M8 screws cross the seat beam of a weight bench, and tightening them must not crush it. Design the piece that takes the clamping force inside the beam.

The beam is a painted square steel tube, 50.8 mm outside with a 2 mm wall. Where a screw enters, the wall has a 13 mm hole; the far wall has a 9 mm hole. On the entry side, a 16 mm washer or a flat bracket bears on the beam's outer face. The piece is pushed in through the entry hole during home assembly and must not fall through the far side.

Allow for 6 kN of clamping force. The beam's inside is open to room air and can't be repainted later. Each bench uses two, so we need 40,000 a year.

A plain sleeve round the screw is enough: S235 tube, 12.7 mm outside with a 1.6 mm wall, sawn, tumbled and zinc plated.

The length matters most. At 48.8 mm the sleeve runs from the inside of the far wall to the outer face of the entry wall. The washer or bracket then bears on the sleeve's end and on the beam together, and the entry wall can't be drawn in.

The outside leaves 0.15 mm a side in the 13 mm hole before coating, and can't pass the 9 mm hole. The bore is 9.5 mm, so the M8 screw finds its way through.

The ring's area is 56 mm², so 6 kN gives 107 MPa, under half of yield. Zinc is thin enough to keep the fit, where a coat of powder paint could fill it.

CAD program (CadQuery, mm):

```python
"""Beam spacer."""

import cadquery as cq

WALL = 2
TUBE = 50.8
SPACER_D = 12.7
SPACER_WALL = 1.6

start = WALL - TUBE
end = 0

result = (
    cq.Workplane("XY", origin=(0, 0, start))
    .circle(SPACER_D / 2)
    .circle(SPACER_D / 2 - SPACER_WALL)
    .extrude(end - start)
)
```
